A tower 180 mm wide needs a lid that hides the motor standing on its centre line. Take y to the rear from the motor's axis and z up from the tower's top sheet. The outline runs from y = -57 to 214, with corners of R24 in front and R7 behind. In front the lid rests on a light strip 4 mm thick, which has 8.5 mm openings at the two front fixing points. The sheet has 3.8 mm holes for M3 screws from below at x = ±62, y = -44 and 192. The motor is 56.4 mm square up to z = 21, its encoder 42 mm across up to z = 33, and leads run back from it as high as z = 29 to y = 70. Beside it, four guide rods of 10 mm rise through the sheet to z = 13 at x = ±45, y = ±19. The lid is wiped clean indoors, and 500 are made a year.

A flat lid over the encoder would raise the whole top, so only a ridge 74 mm wide rises over the motor. The roof is 18 mm above the sheet at the motor's axis and climbs 2.2° to the rear. Inside, it clears the two front guide rods by 1.6 mm. The ridge reaches 51 mm there and falls toward the rear, over the leads. Its tail runs on to y = 182.

The lid is moulded in PC-ABS with a 2.5 mm wall. All sides lean or round inward toward the top, so it parts on its rim and leaves the tool without slides. The ridge's foot has R3 outside and R5.5 inside, which keeps the wall even.

Four bosses of 8 mm reach 4 mm below the rim and land on the sheet; the front two pass through the light strip. Each takes an M3 insert 4 mm long and is cored above it, so that the roof sinks less. Faint marks must still be expected: where the bosses meet the roof their walls are 2.5 to 2.7 mm thick, against the usual 60 % of the roof's 2.5 mm, and 3.3 mm is left over the cores. The tool needs a fine texture outside to hide them. The tool is cut larger for the shrinkage of a 271 mm moulding, about 1.4 mm between front and rear bosses; the sheet's wide holes, with 0.4 mm of play each way, take up its scatter.

The part in CadQuery (millimetres):

```python
"""Top cap. The top sheet, z = 0 in the brief, lies at z = 552 here; x and y are the same."""

import math
import cadquery as cq

HALF = 90  # half the width
REAR, REAR_R = 214, 7
THIN_WALL = 2.5
DRAFT = 1
HOOD_Y = -57
HOOD_R = 24
STRIP_Z = 552
STRIP_H = 4
CAP_Z, TOP, TOP_RISE = STRIP_Z + STRIP_H, 570, 2.2  # the top rises toward the rear
CAP_ROWS = ((0, 0), (0.3, 0.7), (0.62, 2.8), (0.87, 6.2), (1, 11))  # share of the height, and inset of the cap's rounded edge
HUMP_W, HUMP_Y, HUMP_R, HUMP_TOP, HUMP_FALL = 74, (-38, 182), 16, 603, 6.6  # the ridge over the motor
HUMP_ROWS = ((-0.03, -4), (0.14, 0), (0.5, 2.8), (0.82, 5), (0.96, 8), (1, 12))
HUMP_BLEND = 3  # the radius at the ridge's foot; inside it is one wall more
BOSS_D, INSERT_D, INSERT_L = 8, 4, 4
DOWN = (0, 0, -1)
RIGHT = (1, 0, 0)


def mirrored(points):
    return [(s * p[0], *p[1:]) for p in points for s in (1, -1)]


CAP_BOSSES = mirrored([(62, -44), (62, 192)])


def turned(*points):
    """A solid of revolution about z, through points (radius, z)."""
    return cq.Workplane("XZ").polyline(points).close().revolve(360, (0, 0), (0, 1))


def boss(length):
    """A screw boss from its face at z = 0 downward, still solid; boss_holes cuts the seat for an insert and the core beyond."""
    lean = length * math.tan(math.radians(DRAFT / 2))
    return turned((0, 0), (BOSS_D / 2, 0), (BOSS_D / 2 + lean, -length), (0, -length))


def boss_holes(depth):
    lean = depth * math.tan(math.radians(DRAFT / 2))
    core = [(1.7, -INSERT_L), (1.7 - lean, -depth)]
    return turned((0, 0), (INSERT_D / 2, 0), (INSERT_D / 2, -INSERT_L), *core, (0, -depth))


def tower_plan(inset=0):
    """The outline of the tower's top."""
    return (
        cq.Sketch()
        .push([(0, (HOOD_Y + REAR) / 2)])
        .rect(2 * (HALF - inset), REAR - HOOD_Y - 2 * inset)
        .reset()
        .vertices("<Y")
        .fillet(HOOD_R - inset)
        .reset()
        .vertices(">Y")
        .fillet(max(REAR_R - inset / 3, 3))
        .reset()
    )


def hump_plan(inset):
    """The outline of the ridge over the motor."""
    return (
        cq.Sketch()
        .push([(0, sum(HUMP_Y) / 2)])
        .rect(HUMP_W - 2 * inset, HUMP_Y[1] - HUMP_Y[0] - 2 * inset)
        .reset()
        .vertices()
        .fillet(HUMP_R - inset / 2)
        .reset()
    )


def sloped(z, angle):
    """The plane that passes through height z on the motor's axis and rises toward the rear by the angle."""
    return cq.Plane((0, 0, z), RIGHT, (0, -math.sin(math.radians(angle)), math.cos(math.radians(angle))))


def outline(plan, plane):
    """The outer wire of a plan, laid on a plane."""
    return plan.faces().val().outerWire().moved(cq.Location(plane))


def cap_body(wall):
    """The cap's outer form, or with a wall the room inside it."""
    cap_wires = []
    for share, inset in CAP_ROWS:
        plane = sloped(CAP_Z + share * (TOP - CAP_Z - wall), share * TOP_RISE)
        cap_wires.append(outline(tower_plan(inset + wall * (1 - share / 2)), plane))

    hump_wires = []
    for share, inset in HUMP_ROWS:
        fall, inset = wall * (0.5 + abs(share - 0.5)), inset + wall * (1 - abs(share - 0.5))
        plane = sloped(TOP + share * (HUMP_TOP - TOP) - fall, TOP_RISE - share * (TOP_RISE + HUMP_FALL))
        hump_wires.append(outline(hump_plan(inset), plane))

    hump = cq.Workplane(obj=cq.Solid.makeLoft(hump_wires))
    solid = cq.Workplane(obj=cq.Solid.makeLoft(cap_wires)).union(hump)

    decks = solid.faces(cq.selectors.ParallelDirSelector(sloped(TOP, TOP_RISE).zDir)).vals()
    deck = max(decks, key=lambda f: f.Area())
    return solid.newObject(deck.innerWires()[0].Edges()).fillet(HUMP_BLEND + wall)


cap = cap_body(0).cut(cap_body(THIN_WALL))
for x, y in CAP_BOSSES:
    seat = cq.Location(cq.Plane((x, y, STRIP_Z), RIGHT, DOWN))
    height = TOP + y * math.tan(math.radians(TOP_RISE)) - STRIP_Z
    cap = cap.union(cq.Workplane(obj=boss(height - 1.5).val().moved(seat)))
    cap = cap.cut(cq.Workplane(obj=boss_holes(round(height - THIN_WALL - 0.5)).val().moved(seat)))

result = cap
```
